- Job: gives a processor cooler's spring strap something to hook under. It is fixed to a 1.6 mm motherboard by four push pins. Heights are from the board, radii from the processor's centre.
- Board holes: 4 mm, on squares of 72, 75, 78 and 80 mm. The pins have 11 mm flanges and grip 16 mm, board included.
- Strap: two opposite steel windows, 6.6 mm wide and 6 mm high, in legs up to 1.5 mm thick, the middle of whose thickness is 45.1 mm from the centre. They pull up at a height of 10 mm, or 0.8 mm lower on processors with a low lid. One window is pushed down from above by thumb and has to snap in.
- Load: up to 80 N upward at each window, for years, in air up to 50 °C.
- Keep clear for heat pipes: a 70 mm circle at a height of 8.5 mm, growing to 77 mm at 14.5 mm, cut off by a 73 mm square.
- 100,000 a year.

Steady pull in warm air asks for a stiff plastic that creeps little, and the many small features ask for a mould: PBT with 30% glass, injection moulded, with 1 degree of draft.

Four feet stand on the diagonals. Each has overlapping 4.1 mm holes for the four squares, and its top is 14.5 mm over the board, which with the board makes the pin's 16 mm grip. The flange bears on the foot's two toothed edges.

The lugs are 6 mm wide, to pass the 6.6 mm windows. A 35 degree ramp leads the window over, and a 0.5 mm lip under the nose keeps it. One opposite pair is 0.8 mm lower, so turning the ring by a quarter suits it to low lids. Two further pairs flank the low one.

The bore narrows downward, under the pipes' bends, and is flattened midway between the feet, where the strap bends the ring most. Coring from below is shallow, except beside the feet, where it leaves a 2 mm roof.

The part in FreeCAD (millimetres):

```python
"""Socket ring."""

import FreeCAD as App
import Part
from FreeCAD import Vector
from math import atan2, cos, radians, sin, sqrt, tan

DRAFT = 1
PLAY = 0.1
HOLE_SQUARES, PIN_D = (72, 75, 78, 80), 4
RING_R, RING_W, RING_Z, RING_H = 44, 5.2, 8.5, 6
RING_WALL, RING_CORE, RING_EDGE = 1.7, 1.6, 0.8
RING_FLARE = 3.5  # the bore narrows downward, under the pipes' bends, and stiffens the ring
BORE_FLATS, CORE_FLATS = 73.6, 78.8  # the ring is widest midway between its feet, where the strap bends it most
RING_TOP = RING_Z + RING_H
FOOT_W, FOOT_WALL, SOLE_H, FOOT_BLEND = 11.4, 2, 2.5, 3
PIN_RADII = [square / sqrt(2) for square in HOLE_SQUARES]
FOOT_R, FOOT_SLOT = (PIN_RADII[0] + PIN_RADII[-1]) / 2, PIN_RADII[-1] - PIN_RADII[0]
TEETH, TOOTH_PITCH = 4, 2.2
CATCH_W, CATCH_Z, CATCH_OUT, CATCH_NOSE, CATCH_RAMP = 6, 9.5, 3, 1, 35
CATCH_SEAT, CATCH_LIP = 2, 0.5
CATCHES = {0: 0, 64: 0, 90: 0.8, 116: 0}  # opposite pairs, and how much lower each stands: the low one is for LGA1700's lower lid


def turned(shape, angle):
    """The shape, turned about z."""
    return shape.rotated(Vector(0, 0, 0), Vector(0, 0, 1), angle)


def at_feet(shape):
    """The shape, turned to each of the four feet."""
    return [turned(shape, angle) for angle in (45, 135, 225, 315)]


def turned_point(x, y, z, angle):
    """The point (x, y, z), turned about z."""
    a = radians(angle)
    return Vector(x * cos(a) - y * sin(a), x * sin(a) + y * cos(a), z)


def inset(height, draft=DRAFT):
    """How far a drafted side leans in over the height."""
    return abs(height) * tan(radians(draft))


def drafted_box(x, z, length, width, height, draft=DRAFT):
    """A drafted box, centred on (x, 0), from z."""
    wires = []
    for level, lean in ((z, 0), (z + height, inset(height, draft))):
        a, b = length / 2 - lean, width / 2 - lean
        wires.append(Part.makePolygon([
            Vector(x - a, -b, level), Vector(x + a, -b, level),
            Vector(x + a, b, level), Vector(x - a, b, level), Vector(x - a, -b, level),
        ]))
    return Part.makeLoft(wires, True, True)


def ring_plan(z, lean):
    """The ring's outline with its four feet, blended into the ring."""
    side, end = FOOT_W / 2 - lean, PIN_RADII[-1]
    ring_r, blend = RING_R - lean, FOOT_BLEND + lean
    blend_y = side + blend
    blend_x = sqrt((ring_r + blend) ** 2 - blend_y**2)
    touch_x, touch_y = (c * ring_r / (ring_r + blend) for c in (blend_x, blend_y))
    middle = radians(225) + atan2(blend_y, blend_x) / 2
    mid_x, mid_y = blend_x + blend * cos(middle), blend_y + blend * sin(middle)

    edges = []
    for angle in (45, 135, 225, 315):
        start = turned_point(touch_x, -touch_y, z, angle)
        foot_1 = turned_point(blend_x, -side, z, angle)
        foot_2 = turned_point(end, -side, z, angle)
        foot_3 = turned_point(end, side, z, angle)
        foot_4 = turned_point(blend_x, side, z, angle)
        touch = turned_point(touch_x, touch_y, z, angle)
        edges += [
            Part.Arc(start, turned_point(mid_x, -mid_y, z, angle), foot_1).toShape(),
            Part.LineSegment(foot_1, foot_2).toShape(),
            Part.Arc(foot_2, turned_point(end + side, 0, z, angle), foot_3).toShape(),
            Part.LineSegment(foot_3, foot_4).toShape(),
            Part.Arc(foot_4, turned_point(mid_x, mid_y, z, angle), touch).toShape(),
            Part.Arc(touch, turned_point(ring_r, 0, z, angle + 45),
                     turned_point(touch_x, -touch_y, z, angle + 90)).toShape(),
        ]
    return Part.Wire(edges)


def foot_slots(z, width, height):
    """A drafted slot at each foot, from z."""
    near, far = FOOT_R - FOOT_SLOT / 2, FOOT_R + FOOT_SLOT / 2
    wires = []
    for level, lean in ((z, 0), (z + height, inset(height))):
        side = width / 2 - lean
        p1, p2 = Vector(near, -side, level), Vector(far, -side, level)
        p3, p4 = Vector(far, side, level), Vector(near, side, level)
        wires.append(Part.Wire([
            Part.LineSegment(p1, p2).toShape(),
            Part.Arc(p2, Vector(far + side, 0, level), p3).toShape(),
            Part.LineSegment(p3, p4).toShape(),
            Part.Arc(p4, Vector(near - side, 0, level), p1).toShape(),
        ]))
    return at_feet(Part.makeLoft(wires, True, True))


def ring_catch(drop):
    """Its ramp leads the strap's window in and its lip keeps it."""
    crown, nose, seat = RING_TOP - CATCH_Z, CATCH_OUT - PLAY, CATCH_LIP - drop
    sides = drafted_box(RING_R, CATCH_Z - drop, 4 * CATCH_OUT, CATCH_W, RING_H)
    profile = [(-1.5, seat), (CATCH_SEAT, seat), (CATCH_SEAT + PLAY, -drop), (CATCH_OUT, -drop), (nose, CATCH_NOSE),
               (nose - (crown - CATCH_NOSE) * tan(radians(CATCH_RAMP)), crown), (-1.5, crown)]
    points = [Vector(RING_R + x, -CATCH_W, CATCH_Z + z) for x, z in profile]
    face = Part.Face(Part.makePolygon(points + points[:1]))
    return face.extrude(Vector(0, 2 * CATCH_W, 0)).common(sides)


bore = RING_R - RING_W
funnel = Part.makeCone(bore - RING_FLARE, bore + PLAY, RING_H - RING_EDGE, Vector(0, 0, RING_Z)).fuse(
    Part.makeCone(bore + PLAY, bore + PLAY + RING_EDGE, RING_EDGE, Vector(0, 0, RING_TOP - RING_EDGE))
)
opening = drafted_box(0, RING_Z, BORE_FLATS, BORE_FLATS, RING_H, -DRAFT).common(funnel)
ring = Part.makeLoft([ring_plan(RING_Z, 0), ring_plan(RING_TOP, inset(RING_H))], True, True)
ring = ring.cut(opening)
ring = ring.fuse(foot_slots(RING_Z, FOOT_W, SOLE_H - RING_Z))
ring = ring.fuse(foot_slots(SOLE_H, FOOT_W - FOOT_WALL, -SOLE_H))
ring = ring.cut(foot_slots(RING_TOP, FOOT_W - 2 * FOOT_WALL, SOLE_H + 1 - RING_TOP))

for r in PIN_RADII:  # a guide for the push pin at each hole square
    ring = ring.cut(at_feet(Part.makeCylinder((PIN_D + PLAY) / 2, RING_TOP, Vector(r, 0, 0))))

teeth = []  # the pin's flange bears on these teeth
tooth_r, tooth_y = 1.2 / sqrt(2), (FOOT_W + 1) / 2
for i in range(TEETH):
    x = FOOT_R + (i - (TEETH - 1) / 2) * TOOTH_PITCH
    tooth = Part.Face(Part.makePolygon([
        Vector(x + tooth_r, -tooth_y, RING_TOP), Vector(x, -tooth_y, RING_TOP + tooth_r),
        Vector(x - tooth_r, -tooth_y, RING_TOP), Vector(x, -tooth_y, RING_TOP - tooth_r),
        Vector(x + tooth_r, -tooth_y, RING_TOP),
    ]))
    teeth.append(tooth.extrude(Vector(0, 2 * tooth_y, 0)))
for tooth in teeth:
    ring = ring.cut(at_feet(tooth))

for angle, drop in CATCHES.items():
    catch = ring_catch(drop)
    for turn in (angle, angle + 180):
        ring = ring.fuse(turned(catch, turn))

# cored from below, deeply only beside the feet
below = Vector(0, 0, RING_Z)
land_r, core_r = bore + RING_WALL, RING_R - RING_WALL
land = Part.makeCone(land_r, land_r + inset(RING_CORE), RING_CORE, below).common(
    drafted_box(0, RING_Z, CORE_FLATS, CORE_FLATS, RING_CORE, -DRAFT)
)
core = turned(Part.makeCone(core_r, core_r - inset(RING_CORE), RING_CORE, below), 45)  # its seam falls in a pocket
core = core.cut(land)
pockets = at_feet(
    drafted_box(bore + RING_WALL + PLAY + 4.4 / 2, RING_Z, 4.4, FOOT_W - 2 * FOOT_WALL, RING_H - FOOT_WALL)
)
ring = ring.cut(core).cut(pockets)

result = ring.removeSplitter()
Part.show(result)
```
